Six of these hold a robot's upper plate above its floor plate, so we need 1,200 a year.

The facing surfaces of the two plates are 200 mm apart and must stay parallel. The lower plate is 6 mm steel, the upper 8 mm aluminium. Each has a 6.6 mm clearance hole on the post's axis, open for a screw from the far side. Cables run close by, so stay within a 25 mm circle and leave no sharp edges.

When someone pushes the robot's tower, the worst-placed post sees 350 N along its axis, in tension or compression, and 20 N sideways. The space is dry and indoors, behind covers.

Strength hardly matters here. 350 N on a 20 mm round with a 6 mm thread is 350/286 = 1.2 MPa, and 20 N sideways adds 20 × 200/780 = 5 at most. What counts is a broad, square seat at each end and a repeatable length.

I use 20 mm bright bar in 6061-T6, sawn, faced to 200 mm and tapped in a lathe. The outside needs no cut, which suits 1,200 a year. Each face offers a ring from 6 to 19 mm diameter to the plate, and 0.5 mm chamfers protect the cables.

Both ends have M6 threads 16 mm deep. A 20 mm screw enters 14 mm through the lower plate and 12 through the upper, at least two diameters, which is ample in aluminium. The drill goes 3 mm deeper than the thread for the tap's lead. In this dry place the post stays bare.

The model, in CadQuery:

```python
"""Post."""

import cadquery as cq

WAIST_Z = 300
FLOOR_Z = 86
FLOOR_T = 6
UPPER_T = 8
FLOOR_TOP, UPPER_Z = FLOOR_Z + FLOOR_T, WAIST_Z - UPPER_T
POST_D = 20
PITCH = {2: 0.4, 2.5: 0.45, 3: 0.5, 4: 0.7, 5: 0.8, 6: 1, 8: 1.25}


def tapped(body, face, d, depth):
    """A blind tapped hole; the drill goes three pitches deeper than the thread."""
    body = body.faces(face).workplane().hole(d, depth)
    return body.faces(face).workplane().hole(round(d - PITCH[d], 2), depth + 3 * PITCH[d])


POST_LENGTH, POST_THREAD = UPPER_Z - FLOOR_TOP, 16

part = cq.Workplane("XY").circle(POST_D / 2).extrude(POST_LENGTH).faces("<Z or >Z").edges().chamfer(0.5)
part = tapped(part, "<Z", 6, POST_THREAD)
part = tapped(part, ">Z", 6, POST_THREAD)

result = part
```
